Cartons of up to 19 kg run along a roller conveyor at 0.25 m/s and have to stop at its end, where a robot picks them up. Positions are from the conveyor's middle and the underside of its bed. The roller tops are at 112 mm. The two side channels end flush; the left one reaches out to −360 mm and up to 147 mm, the right one to +360 mm. The rollers' chains run inside the right one, which is open at this end. Each has a welded tab with two M8 threads at 30 and 90 mm height, at −323 and +337 mm. A steel bar, 34 × 8 mm in section, is welded to the inner face from −296 to +290 mm, to narrow the gap at the first roller. Stopped cartons go on rubbing while the rollers push with about 75 N. 150 a year.

Cartons rub here all day, so paint would wear through and mark them. Stainless 304 needs none.

A 3 mm sheet alone would be too soft. Between screws 660 mm apart, 75 N in the middle would bend it by about 7 mm, and the robot would miss its mark. With the 34 × 8 bar welded to it the two bend as one section, about twenty times as stiff, and the figure drops to roughly 0.3 mm. So the sheet can stay at 3 mm.

The plate is 728 × 147 mm. Its top is level with the left channel and 35 mm above the rollers, enough to catch a 100 mm carton while the robot reaches over it. On the left it stands 8 mm past the channel and covers its cut end. On the right it shuts the channel, so that no finger gets at the chains. Corners are rounded to 3 mm. Four 9 mm holes take the M8 screws.

CAD program (FreeCAD, mm):

```python
"""End stop, lying flat.

x runs across the conveyor, whose middle is at x = 1398. y is height, with the underside of the bed at y = 505. The face at z = 0 lies against the channels.
"""

import FreeCAD as App
import Part
from FreeCAD import Vector

Z = Vector(0, 0, 1)
CLEAR = {3: 3.4, 4: 4.5, 5: 5.5, 6: 6.6, 8: 9, 10: 11, 12: 13.5}
CONV_X = 1398
CONV_HALF = 360
CONV_LEFT, CONV_RIGHT = CONV_X - CONV_HALF, CONV_X + CONV_HALF
BED_Z = 505
BED_TOP = 652
CHANNEL_T = 3
LEFT_FLANGES = (60, 30)
STOP_T, TAB, TAB_BOLTS = 3, (40, 100, 8), (535, 595)


def rectangle(x0, x1, y0, y1, t, radius):
    """A flat piece on z = 0, with rounded corners."""
    box = Part.makeBox(x1 - x0, y1 - y0, t, Vector(x0, y0, 0))
    upright = [e for e in box.Edges if e.BoundBox.ZLength > t / 2]
    return box.makeFillet(radius, upright)


def grid(xs, ys, z=0):
    return [Vector(x, y, z) for x in xs for y in ys]


def clearance(points, way, thread, depth):
    r = CLEAR[thread] / 2
    return [Part.makeCylinder(r, depth + 1, p - way * 0.5, way) for p in points]


LEFT_WEB, RIGHT_WEB = CONV_LEFT + LEFT_FLANGES[0], CONV_RIGHT - CHANNEL_T  # their inner faces
TAB_X = (LEFT_WEB - CHANNEL_T - TAB[0] / 2, RIGHT_WEB - TAB[0] / 2)

plate = rectangle(CONV_LEFT - 8, CONV_RIGHT, BED_Z, BED_TOP, STOP_T, 3)

result = plate.cut(clearance(grid(TAB_X, TAB_BOLTS, STOP_T), -Z, 8, STOP_T))
Part.show(result)
```
